Three power terminals along the top of a 440 V contactor need a cover that keeps fingers off and lets tools in. Distances are outward from the line of screws, heights forward from the contact strips' front.
- Screws: 20 apart, heads 10 wide, tops at 21; blade 1.6 x 8 mm.
- Wire clamps: 15.2 x 11, rising to 16.4.
- Arc chambers lie inward. Each has a pocket 16 wide, from -15.5 to -7.6, open down to the strip. Hot gas must get out, slowly.
- Front cap: its edge is at -10.2, its back at height 13; it is fitted after the guard.
- Front cover: its edge is at -5.5; across the pockets its back is at height 28.6. Hooks midway between screws, barbs at height 19.2, reaching out to -4.5.
- Phase fins midway between screws, and a third 8.2 right of the last screw, reach out to 15.3; a screwdriver passes beyond them. From -3 to 7.7 the two between screws rise to 26.2, under the guard.
- Sides: the housing's side wall is 8 left of the first screw, the auxiliary terminals 11 right of the last.
- Coil terminal A1: its screw is 12.5 out and 2.5 left of the middle screw; the screwdriver needs a way 6.4 wide to it from the front.
- Wires enter behind the strips. Total height up to 32.
- 12 mm test finger; flame retardant.
- 200,000 a year.

I mould the guard in flame-retardant PA6, left unfilled, in a two-plate tool. It is a box open at the back, with a 2 mm front at height 28.5.

Each screw has a throat 8.4 mm wide at the front, with a small chamfer to lead the blade in. An 8 mm blade passes, a 12 mm finger doesn't, and neither does the screw's head. The throat's tube ends 1 mm over the head.

Three legs, 15.4 mm wide and 2.4 mm thick, stand in the pockets and shut the arc chambers, except for a 2.5 mm vent over each strip. A tab on each leg reaches 1.2 mm under the front cap, so the guard needs no screws.

Outside, a 14 mm wide skirt drops in front of each terminal down to the back of the strip and leaves the wire entry free. Noses cover the phase fins out to 15.3 mm and no further, which keeps the screwdriver's way open. Two ledges inside catch the front cover's hooks.

The part in CadQuery (millimetres):

```python
"""Upper guard.

x runs to the right from the middle screw, y outward, z forward; the line of screws is at y = 36.5, the strips' front at z = 80.
"""

import math

import cadquery as cq

DRAFT, WALL, THIN, PLAY, SLIP = 0.5, 2, 1.5, 0.3, 0.2
LEFT = -30
RIGHT = 45
POLES = (-20, 0, 20)
PHASE_WALLS = (-10, 10)
HOUSING_Z = 93
CAP_Z = 101
GUARD_Z = 108.5
DRIVER = 6.4  # the way of a 6 mm screwdriver (No. 2, ISO 8764) to the panel and control screws
PANEL_Y = 55
BOSS_D = 8
SHELF = 77.5
STRIP_T = 2.5
CAGE_L = 11
TERMINAL_Y = 36.5
SCREW_L = 17
SCREW_HEAD = (10, 4)
SCREW_TOP = SHELF + STRIP_T + SCREW_L + SCREW_HEAD[1]
BODY_Y = 44.5
CAP_Y = 26.3
FIN_Y = PANEL_Y - DRIVER / 2
FIN_ROOT = 4.4
FIN_X = (*PHASE_WALLS, 28.2)
CHAMBER_W = 16
CHANNEL_W = 11
COVER_Y = 31
COVER_ROUND = 2
GUARD_X, GUARD_Y, TOOL_HOLE, SKIRT_W = (-27.7, 29.7), (COVER_Y + SLIP, 46.5), 9.2, 14
GUARD_LEG, GUARD_TAB, VENT = (CAP_Y + 0.1, CAP_Y + 2.5), 1.3, 2.5
THROAT = 8.4  # passes a 1.6 x 8 blade, ISO 2380, and stops a test finger 3 mm short of the screw
LATCH_Z = 99.2
NOSE_W, NOSE_Z, NOSE_CHAMFER, SCALLOP = (5.5, 5.5, 2.6), 102.5, 3, (25, 0.9)


def span(width, middle=0):
    return middle - width / 2, middle + width / 2


def inset(ends, by):
    return ends[0] + by, ends[1] - by


def pad(x, y, z):
    """A rectangular pad or pocket between three pairs of limits; it narrows by the draft angle from z[0] to z[1]."""
    width, depth, height = x[1] - x[0], y[1] - y[0], abs(z[1] - z[0])
    lean = height * math.tan(math.radians(DRAFT))
    plane = cq.Plane(
        origin=(sum(x) / 2, sum(y) / 2, z[0]),
        xDir=(1, 0, 0),
        normal=(0, -1 if z[1] > z[0] else 1, 0),
    )
    return cq.Workplane(plane).wedge(
        width, height, depth, lean, lean, width - lean, depth - lean, centered=(True, False, True)
    )


def bosses(d, ends, y, angle=DRAFT):
    """A round boss or hole at each pole; it narrows by the angle from ends[0] to ends[1]."""
    height = abs(ends[1] - ends[0])
    cone = cq.Solid.makeCone(
        d / 2,
        d / 2 - height * math.tan(math.radians(angle)),
        height,
        cq.Vector(0, 0, ends[0]),
        cq.Vector(0, 0, 1 if ends[1] > ends[0] else -1),
    )
    return cq.Workplane("XY").pushPoints([(x, y) for x in POLES]).eachpoint(lambda loc: cone.moved(loc), True)


def scallops(end):
    """Shallow hollows between the fins; the middle one lets the screwdriver by to A1."""
    return bosses(2 * SCALLOP[0], (HOUSING_Z, end), GUARD_Y[1] - SCALLOP[1] + SCALLOP[0], -DRAFT)


def guard_body():
    body = (
        pad(GUARD_X, GUARD_Y, (HOUSING_Z, GUARD_Z))
        .faces(">Z").edges("|Y").fillet(COVER_ROUND)
        .faces(">Z").edges(">Y").fillet(1)
    )
    for x in POLES:
        body = body.union(pad(span(CHANNEL_W - 2 * SLIP, x), (GUARD_LEG[0], TERMINAL_Y), (HOUSING_Z, GUARD_Z)))
    return body.cut(scallops(GUARD_Z))


ceiling, guard, chamfered = GUARD_Z - WALL, guard_body(), GUARD_Z - (TOOL_HOLE - THROAT) / 2

for x, w in zip(FIN_X, NOSE_W):
    guard = guard.union(pad(span(w, x), (GUARD_Y[1] - 1, FIN_Y), (HOUSING_Z, NOSE_Z)))
    if w > FIN_ROOT:
        guard = guard.cut(
            pad(span(w - 2 * THIN, x), (GUARD_Y[1], FIN_Y - THIN), (HOUSING_Z, NOSE_Z - NOSE_CHAMFER - 0.5))
        )
# a half nose beside the side wall
guard = guard.union(pad((GUARD_X[0], GUARD_X[0] + THIN), (GUARD_Y[1] - 1, FIN_Y), (HOUSING_Z, CAP_Z)))
guard = guard.cut(
    cq.Workplane("YZ", origin=(LEFT, 0, 0))
    .polyline([(FIN_Y, NOSE_Z - NOSE_CHAMFER), (FIN_Y, NOSE_Z), (FIN_Y - NOSE_CHAMFER, NOSE_Z)])
    .close()
    .extrude(RIGHT - LEFT)
)
guard = guard.cut(pad(inset(GUARD_X, THIN), (GUARD_LEG[1], BODY_Y), (HOUSING_Z, ceiling)))
# clears the lifted cage
guard = guard.cut(pad((LEFT, POLES[0]), span(CAGE_L + 2 * PLAY, TERMINAL_Y), (HOUSING_Z, HOUSING_Z + 2.6)))
for x in PHASE_WALLS:  # ledges for the cover's hooks
    guard = guard.union(pad(span(BOSS_D - 1, x), (GUARD_Y[0] + SLIP, GUARD_Y[0] + WALL), (ceiling, LATCH_Z + 1.1)))
for x in POLES:
    guard = guard.union(pad(span(SKIRT_W, x), (BODY_Y, GUARD_Y[1]), (HOUSING_Z, SHELF)))
    # A leg stands in a pocket of the housing and shuts the arc chamber but for a vent; the cap traps its tab
    guard = guard.union(pad(span(CHAMBER_W - 2 * PLAY, x), GUARD_LEG, (HOUSING_Z, SHELF + STRIP_T + VENT)))
    guard = guard.union(
        pad(span(CHANNEL_W - 1, x), (GUARD_LEG[0] - GUARD_TAB, GUARD_LEG[0] + 1), (HOUSING_Z, HOUSING_Z - WALL))
    )
guard = (
    guard.cut(scallops(SHELF))
    .union(bosses(THROAT + 2 * (WALL + SLIP), (ceiling, SCREW_TOP + 1), TERMINAL_Y))
    .cut(bosses(THROAT, (GUARD_Z, SCREW_TOP), TERMINAL_Y, -DRAFT))
    .cut(bosses(TOOL_HOLE, (GUARD_Z, chamfered), TERMINAL_Y, 45))
)

result = guard
```
